A motor's power receptacle needs a housing of its own on top of the motor, with room to wire it. Origin: centre of the box on the motor's flat, x across, y toward the front, z up.

The flat is 44.4 mm wide. It has four M3 threads 6 deep at x and y ±13.5, and four bare seats, 5.1 mm across and 1 deep, at x ±13.5, y ±19.5. The leads rise through a 22 mm hole at 0, 1. An earth screw at 0, -15.5 stands 5.3 mm high. A 1 mm gasket below must be squeezed to 0.8.

The receptacle has a 35 mm square flange, 3.2 mm thick, on a 1 mm gasket of its own that is squeezed to 0.8, holes on a 27 mm square, and a 25.4 mm barrel that reaches 12.5 mm below the flange with its cups. Four M3 x 30 screws come with it, each with a 0.8 mm washer. Its flange may lie up to 32 mm above the flat.

The box must be earthed, tight to IP65 with the cable's plug on, and firm against a tug on the cable. 6,000 a year.

All holes run one way, so a die casting in A380 comes out finished: trimmed, tumbled and painted, with no machining.

Four tapered feet, 1.8 mm long, do three jobs. They stand 1 mm deep in the bare seats, which locates the box; they leave 0.8 mm for the gasket; and, kept free of paint, they earth the box.

The body is 19.2 mm high. The cups then end about 8 mm above the flat, 3 mm over the earth screw, and the 30 mm screws reach about 5 mm into their threads. Those screws run through posts in the four corners, so they clamp receptacle, box and motor together and a tug goes straight into the motor.

The foot is 39 x 50 mm, longer than the 37 mm square top, to cover the earth screw. Walls and top are 3 mm thick. The barrel passes a 26 mm hole, and all holes widen downward for the core.

The model, in CadQuery:

```python
"""Power box. Here z = 0 is the underside of its body, 0.8 above the motor's flat."""

from math import radians, tan
import cadquery as cq

DIE_DRAFT = 1
FOOT_SEAT_DEPTH = 1
BOX_FOOT, BOX_TOP, BOX_H, BOX_BAND, BOX_ROUND = (39, 50), 37, 19.2, 2.5, 2
BOX_WALL, BOX_HOLE_D, BOX_POST_W, BOX_PIN_D = 3, 26, 6.6, 3.5
GASKET_GAP = 0.8
FOOT_D, FOOT_AT = 4.8, (13.5, 19.5)  # four unpainted feet locate the box, earth it and set its gasket's squeeze
POWER_SHELL = dict(flange=35, gasket=36, holes=27, thread=28.6, pitch=1.41, plain=1, bore=24.5, barrel=25.4)


def slope(height, angle):
    return height * tan(radians(angle))


def square_holes(shell):
    half = shell["holes"] / 2
    return [(-half, -half), (half, -half), (half, half), (-half, half)]


def foot_places():
    return [(side * FOOT_AT[0], end * FOOT_AT[1]) for side, end in ((-1, -1), (1, -1), (1, 1), (-1, 1))]


def rounded_rect(width, height, radius):
    return cq.Sketch().rect(width, height).vertices().fillet(radius).reset()


def rounded_loft(bottom, top, height):
    """A solid between two rounded rectangles, each (width, height, radius), standing on z = 0."""
    upper = rounded_rect(*top).moved(cq.Location(cq.Vector(0, 0, height)))
    return cq.Workplane("XY").placeSketch(rounded_rect(*bottom), upper).loft(ruled=True)


def box_skin():
    """The power box's outside, standing on z = 0: a tapered body under a nearly upright band."""
    body_h = BOX_H - BOX_BAND
    body = rounded_loft((*BOX_FOOT, BOX_ROUND), (BOX_TOP, BOX_TOP, BOX_ROUND), body_h)
    band = (
        cq.Workplane("XY", origin=(0, 0, body_h))
        .placeSketch(rounded_rect(BOX_TOP, BOX_TOP, BOX_ROUND))
        .extrude(BOX_BAND, taper=3 * DIE_DRAFT)
    )
    return body.union(band)


def box_room():
    """All that the core leaves open in the box: the hollow between four posts, and the five holes in the top."""
    ceiling = BOX_H - BOX_WALL
    room = rounded_loft(
        (BOX_FOOT[0] - 2 * BOX_WALL, BOX_FOOT[1] - 2 * BOX_WALL, 1),
        (BOX_TOP - 2 * BOX_WALL, BOX_TOP - 2 * BOX_WALL, 1),
        ceiling,
    )
    # Each post fills its corner
    post_w = POWER_SHELL["holes"] / 2 + BOX_POST_W
    growth = slope(ceiling, 2.4 * DIE_DRAFT)
    post = rounded_loft(
        (post_w, post_w, BOX_POST_W / 2),
        (post_w + 2 * growth, post_w + 2 * growth, BOX_POST_W / 2 + growth),
        ceiling,
    )
    posts = (
        cq.Workplane("XY")
        .pushPoints([(x * 1.5, y * 1.5) for x, y in square_holes(POWER_SHELL)])
        .eachpoint(post.val())
    )
    room = room.cut(posts).faces(">Z").edges().fillet(0.7)

    hole = cq.Solid.makeCone(BOX_HOLE_D / 2 + 0.3, BOX_HOLE_D / 2, BOX_WALL, pnt=cq.Vector(0, 0, ceiling))
    pin = cq.Solid.makeCone(BOX_PIN_D / 2 + slope(BOX_H, 1.5 * DIE_DRAFT), BOX_PIN_D / 2, BOX_H)
    pins = cq.Workplane("XY").pushPoints(square_holes(POWER_SHELL)).eachpoint(pin)
    return room.union(cq.Workplane(obj=hole)).union(pins)


def box_feet():
    height = GASKET_GAP + FOOT_SEAT_DEPTH
    foot = cq.Solid.makeCone(
        FOOT_D / 2 - slope(height, 5 * DIE_DRAFT), FOOT_D / 2, height, pnt=cq.Vector(0, 0, -height)
    )
    return cq.Workplane("XY").pushPoints(foot_places()).eachpoint(foot)


result = box_skin().union(box_feet()).cut(box_room())
```
